This plate is the floor of a toy's gearbox and the bearing for an acetal turret below. Positions are x, y from the turret's axis; z is height above the floor. The turret's 5 mm journal enters from below, and its 7 mm shoulder at z 15.6 carries 1.5 N at up to 90 rpm. A ring on the turret, 30.4 mm in mean diameter and 1.2 mm wide at its root, ends 0.3 mm below the plate: the turret must rock by about a degree, to keep both its tyres on the floor, but no further. Acetal gears run with their undersides at z 17.2 on the axis, at (-12.1, 3.2) and at (-12.1, 14.7); the last two turn on 2 mm pins held by the cover, the first with a shaft that runs in the journal and the cover. The first has a gate mark 0.5 mm high at radius 5.5. A motor, 15.1 mm over its flats with a 6.1 mm boss, lies along x at y 14.7, z 27.2, its face at x 0.9. The cover has a 2.5 mm hole at (16.5, 1.9), a slot at (-24, 12.5), both 4.3 deep, and screw bosses at (23, 1.7) and (-21.5, 22). Posts of 4.8 mm end at z 15.6, at (±27, -5.5) and (0, 31). Bosses and posts take 2.3 mm tapping screws. Build 100,000 a year.

Acetal turning on acetal wears and squeaks, so with an acetal turret and gears I mould this plate in ABS. It is 1.3 mm thick. Round the journal it rises to z 17.1, which makes the 5.1 mm bearing 1.5 mm long. The two pinned gears lie on small raised pads, so they don't rub over their whole face.

The cover holds the pins, so it alone should set the two pinned gears' centres. The first gear's shaft also runs in the journal, so my bearing helps to set that one. My pin holes are 2.4 mm and only catch a pin that bends. Two 2.4 mm dowels, 4 mm high, locate the cover. A ring groove under the first gear leaves 0.6 mm for its gate mark. An upright wall takes the lower half of the motor's boss and the face of the can, and two ribs carry its flat. Underneath, three sockets 1.2 mm deep fit over the posts, so the posts take side loads off their screws.

The model, in CadQuery:

```python
"""Gearbox base. The turret's axis stands at x 0, y -11.5 here; z is height above the floor."""

import math
import cadquery as cq

DRAFT = 1
GATE_ROOM = 0.6  # for the vestige of a gate, which stands up to 0.5 proud
PLAY = 0.1
CLEAR_D = 2.5
BOSS_D = 4.8
COLUMN_D = 7.4
MODULE = 0.5
PINION_TEETH = 10
MIDDLE_TEETH = 36
OUTPUT_TEETH = 40
LEAD_IN = 0.3
CASE_WALL = 1.3
GEAR_GATE, GATE_TRACK = 5.5, 2.6  # from a spur gear's axis to its gate; width of the groove that the output gear's gate runs over
TURRET_Y = -11.5
JOURNAL_D, THRUST_D = 5, 7
RING_D = 30.4
RING_W = 1.2
CASE_Z = 15.6  # underside of the gearbox
DECK_Z = CASE_Z + CASE_WALL
GEAR_Z = 17.2


def stepped(at, length, way):
    """The point that lies length away from at, in direction way."""
    return at[0] + length * math.cos(math.radians(way)), at[1] + length * math.sin(math.radians(way))


OUTPUT_AT = (0, TURRET_Y)
MIDDLE_WAY, CROWN_WAY = 165, 90  # directions from each spindle to the next; the bores' play lets the gears stand 0.15 further apart, at a contact ratio of 1.2
MIDDLE_AT = stepped(OUTPUT_AT, MODULE * (OUTPUT_TEETH + PINION_TEETH) / 2, MIDDLE_WAY)
CROWN_AT = stepped(MIDDLE_AT, MODULE * (MIDDLE_TEETH + PINION_TEETH) / 2, CROWN_WAY)
PIN_HOLE = 2.4  # ISO 273 medium: the pins stand 2 d deep in the cover, which alone sets the centres of the gears on them, and the base only backs them up
MOTOR_FLATS = 15.1
MOTOR_BOSS = 6.1
MOTOR_AT = (CROWN_AT[0] + 13, CROWN_AT[1], 27.2)
CASE_SCREWS = [(-21.5, 10.5), (23, -9.8)]
DOWELS, DOWEL_D, DOWEL_L = [(-24, 1), (16.5, -9.6)], 2.4, 4  # they enter the cover before the shaft does, and before the pins reach their holes and the gears mesh
MOUNTS = [(-27, -17), (27, -17), (0, 19.5)]


def whole(points):
    """An outline from its right half."""
    return points + [(-x, y) for x, y in points[::-1]]


def pillar(at, start, end, d, draft=DRAFT):
    """A round post along z, d across at height start, that narrows toward height end by draft."""
    long = abs(end - start)
    tip = d / 2 - long * math.tan(math.radians(draft))
    return cq.Workplane(obj=cq.Solid.makeCone(d / 2, tip, long, cq.Vector(at[0], at[1], start), cq.Vector(0, 0, end - start)))


def rib(x0, x1, y0, y1, start, end, draft=DRAFT):
    """A block along z, true at height start, that narrows toward height end by draft."""
    slope = 2 * abs(end - start) * math.tan(math.radians(draft))
    return (
        cq.Workplane("XY", origin=((x0 + x1) / 2, (y0 + y1) / 2, start))
        .rect(x1 - x0, y1 - y0)
        .workplane(offset=end - start)
        .rect(x1 - x0 - slope, y1 - y0 - slope)
        .loft(ruled=True)
    )


def mouth(d, z, way, at=(0, 0)):
    """The lead-in of a hole that begins at height z and runs up (1) or down (-1)."""
    return pillar(at, z, z + way * (LEAD_IN + 0.1), d + 1.2 * LEAD_IN, 31)


def socket(at, floor, rim):
    """A seat for the end of a screw boss."""
    return pillar(at, floor, rim, BOSS_D + 2 * PLAY, -DRAFT).union(mouth(BOSS_D + 3 * PLAY, rim, math.copysign(1, floor - rim), at))


def motor_saddle(start, end):
    """The wall that the motor's face bears on; base and cover each hold half of its boss."""
    x, y, z = MOTOR_AT
    boss = cq.Workplane("YZ", origin=(x - 3, y, z)).circle((MOTOR_BOSS + PLAY) / 2).extrude(4)
    return rib(x - 1.3, x - 0.2, y - 3.9, y + 3.9, start, end, -0.6).cut(boss)


x, y, z = MOTOR_AT
pad_z = GEAR_Z - 0.02

base = (
    cq.Workplane("XY", origin=(0, 0, CASE_Z))
    .polyline(whole([(9, -24.5), (31.3, -21.3), (31.3, -13), (28.5, 15.5), (10, 15.5), (3.8, 23.6)]))
    .close()
    .extrude(CASE_WALL)
    .edges("|Z")
    .fillet(3)
    .union(cq.Workplane("XY", origin=(*OUTPUT_AT, CASE_Z)).circle(RING_D / 2 + RING_W).extrude(CASE_WALL))
    .pushPoints(CASE_SCREWS + MOUNTS)
    .circle(CLEAR_D / 2)
    .cutBlind(CASE_WALL)
)

# room for the output gear's gate
track_z = GEAR_Z - GATE_ROOM
r0, r1 = GEAR_GATE - GATE_TRACK / 2, GEAR_GATE + GATE_TRACK / 2
slope = (DECK_Z - track_z) * math.tan(math.radians(30))
base = base.cut(
    cq.Workplane("XZ", origin=(*OUTPUT_AT, 0))
    .polyline([(r0, DECK_Z), (r0 + slope, track_z), (r1 - slope, track_z), (r1, DECK_Z)])
    .close()
    .revolve(360, (0, 0, 0), (0, 1, 0))
)

for at in (MIDDLE_AT, CROWN_AT):
    base = base.union(pillar(at, pad_z, DECK_Z, 3.8, -30))  # the gears lie on these
base = base.union(pillar(OUTPUT_AT, GEAR_Z - PLAY, DECK_Z, THRUST_D, -30))

# holes for the steel shafts, with a lead-in at each end
for at in (MIDDLE_AT, CROWN_AT):
    pin = cq.Workplane("XY", origin=(*at, CASE_Z)).circle(PIN_HOLE / 2).extrude(pad_z - CASE_Z)
    base = base.cut(pin).cut(mouth(PIN_HOLE, CASE_Z, 1, at)).cut(mouth(PIN_HOLE, pad_z, -1, at))
base = base.cut(cq.Workplane("XY", origin=(*OUTPUT_AT, CASE_Z)).circle((JOURNAL_D + PLAY) / 2).extrude(GEAR_Z - CASE_Z))

for at in DOWELS:
    base = base.union(pillar(at, DECK_Z, DECK_Z + DOWEL_L - 0.8, DOWEL_D, 0.5))
    base = base.union(pillar(at, DECK_Z + DOWEL_L - 0.8, DECK_Z + DOWEL_L, DOWEL_D - 0.1, 35))

for at in MOUNTS:  # for the posts below
    base = base.union(pillar(at, CASE_Z, CASE_Z - 1.2, COLUMN_D - 0.2).cut(socket(at, CASE_Z, CASE_Z - 1.2)))

base = base.union(motor_saddle(z - 0.02, DECK_Z - 0.5))
for u in (10.5, 18):  # under the can
    base = base.union(rib(x + u, x + u + 1.1, y - 5, y + 5, z - MOTOR_FLATS / 2 - 0.02, DECK_Z - 0.5, -DRAFT))

result = base
```
